Design the left lever that lifts a toy robot's body. A cam-driven rocker moves it through a torsion spring, which yields if a child holds the robot.

Datum is the pivot: u runs toward the lift link's pivot, v to the car's rear, w outward from the rocker's inner face.

- Rocker: sleeve 7.2 mm in diameter, to turn on; arm from w 0 to 2.4; a post of 4.4 mm at u 8.5, which is the lever's stop on its +v side; a 5 mm boss at u 14.6, with a pin head up to w 4.2.
- Lift link: pivot at u 25, 2.4 mm thick, lying from w 2.6 to 5, with a 4.8 mm eye held by a 2.3 × 5 mm tapping screw with a 6.4 mm washer head.
- Spring: coil from w 5.05 outward; its straight 1.2 mm leg, at w 5.65, runs from (4.2, −1.4) to (7.4, 8.6) and pushes toward +u.

Forcing the robot shut puts 230 N mm on the lever. It swings slowly, in greased, dry conditions. 200,000 a year.

The rocker's arm and the lift link are in the way at different levels, so the lever is cranked. An outer plate, from w 2.6 to 5, passes over the rocker. Beyond the roller boss, at u 17.4, it steps down to an inner plate from w 0 to 2.4, which carries the link. Link and outer plate then share one layer.

The outer plate's edge lies at v 2.2, where it meets the post. Past the post it moves to 2.8 and clears the 5 mm boss by 0.3 mm. A 3 mm peg at (8.8, 6.1) takes the spring's leg.

The worst torque is 230 / 25 = 9.2 N across the end. At u 12 the plate is 5.3 mm deep: 9.2 × 13 / (2.4 × 5.3² / 6) = 11 MPa. The spring's leg pushes 8.5 mm off the pivot, so the peg takes 230 / 8.5 = 27 N, 26 N of it along u. Beside the hub, at u 5, the plate is 4.7 mm deep and its middle lies 4.5 mm off the pivot: 26 × 4.5 / (2.4 × 4.7² / 6) + 26 / (2.4 × 4.7) = 16 MPa. The leg, at w 5.65, also pushes 1.85 mm outside the middle of the plate's thickness and bends it sideways, which adds up to 26 × 1.85 / (4.7 × 2.4² / 6) = 11 MPa. Together, about 27 MPa is the highest stress, and acetal, which yields at some 65 MPa, carries it. The lever turns on the sleeve only when the spring yields, so there is little wear; its bore is 7.4 mm.

The link runs on a 4.6 mm boss, 2.8 mm high, so the screw cannot clamp it. Injection moulding makes the crank in one piece, with a parting line that steps between the plates.

The part in CadQuery (millimetres):

```python
"""Left lever. The origin is the pivot, at the level of the rocker's inner face; x is u and z is w, but y runs against v, to the car's front."""

import math
import cadquery as cq

PLAY = 0.2  # running fits of mouldings
PILOT = 1.8
BOSS = 4.6
EYE = BOSS + 3.2  # a link's eye runs on a boss
ROLLER_ARM = 14.6
LEVER_L = 25
LEVER_X = 17.2
LEVER_T = 2.4
LINK_X = LEVER_X + LEVER_T + PLAY
LINK_SCREW_X = LINK_X + LEVER_T + PLAY
SLEEVE_D, KNEE_ARM, KNEE_POST_D, KNEE_PEG_D = 7.2, 8.5, 4.4, 3  # the rocker's sleeve, and its post for the knee spring's hook
LEVER_STEP = (ROLLER_ARM + 2.8, LEVER_L - 4.4)  # where the lever's two plates are joined
KNEE_SPRING = (1.2, 4.4, 4, (KNEE_ARM, 0), (7.4, 8.6), 42)  # 115 N mm holds the rocker to its lever, where the lift asks 93; 230 N mm when the robot is forced shut


def outline(points, start=0):
    """A profile at height start through corners (u, v) and rounded corners (u, v, radius); the last corner is a sharp one."""
    points = points[::-1]
    spots = [cq.Vector(p[0], -p[1]) for p in points]
    profile = cq.Workplane("XY", origin=(0, 0, start)).moveTo(spots[0].x, spots[0].y)
    for k in range(1, len(points)):
        at = spots[k]
        if len(points[k]) == 3:
            r = points[k][2]
            a, b = (spots[k - 1] - at).normalized(), (spots[(k + 1) % len(spots)] - at).normalized()
            half = a.getAngle(b) / 2
            first, last = at + a * (r / math.tan(half)), at + b * (r / math.tan(half))
            middle = at + (a + b).normalized() * (r * (1 / math.sin(half) - 1))
            profile = profile.lineTo(first.x, first.y).threePointArc((middle.x, middle.y), (last.x, last.y))
        else:
            profile = profile.lineTo(at.x, at.y)
    return profile.close()


def rod(centre, d, start, end):
    """A round boss or hole of diameter d from start to end."""
    u, v = centre
    return cq.Workplane("XY", origin=(u, -v, start)).circle(d / 2).extrude(end - start)


def polar(r, angle):
    return (r * math.cos(angle), r * math.sin(angle))


def knee_peg():
    """Where the lever's peg takes the straight leg of the knee spring."""
    wire, r, _, _, tip, _ = KNEE_SPRING
    leaves = math.atan2(tip[1], tip[0]) - math.acos(r / math.hypot(*tip))
    way = (cq.Vector(*tip) - cq.Vector(*polar(r, leaves))).normalized()
    peg = cq.Vector(*tip) - way * 2 + cq.Vector(way.y, -way.x) * ((wire + KNEE_PEG_D) / 2)
    return peg.x, peg.y


def make_left_lever():
    # Cranked: its outer plate lies on the rocker and stops the rocker's post, and its inner plate carries the lift link
    (u, v), stop, outer, (start, end) = knee_peg(), KNEE_POST_D / 2, LINK_X - LEVER_X, LEVER_STEP
    plate = [(0, 0), (4, stop), (ROLLER_ARM - 3.6, stop), (ROLLER_ARM - 2.6, 2.8), (start + 1, 2.8), (start + 1, 7.1), (u, v + 2.6, 3), (0, 4.6)]
    step = [(start, 0), (end, 0), (end, 7, 1.5), (start, 7.4)]
    inner_plate = [(start, -2.6, 0.6), (LEVER_L, -3.4), (LEVER_L, 3.4), (end - 0.5, 6.2), (start, 6.2)]
    return (
        outline(plate, outer).extrude(LEVER_T)
        .union(rod((0, 0), SLEEVE_D + 3.2, outer, outer + LEVER_T))
        .union(rod((u, v), KNEE_PEG_D, outer, outer + LEVER_T + 2.4))
        .union(outline(step).extrude(outer + LEVER_T, taper=0.6))
        .union(outline(inner_plate).extrude(LEVER_T))
        .union(rod((LEVER_L, 0), EYE, 0, LEVER_T))
        .union(rod((LEVER_L, 0), BOSS, LEVER_T, LINK_SCREW_X - LEVER_X))
        .cut(rod((0, 0), SLEEVE_D + PLAY, -1, 6))
        .cut(rod((LEVER_L, 0), PILOT, -1, 6))
    )


result = cq.Workplane(obj=make_left_lever().val().fix())
```
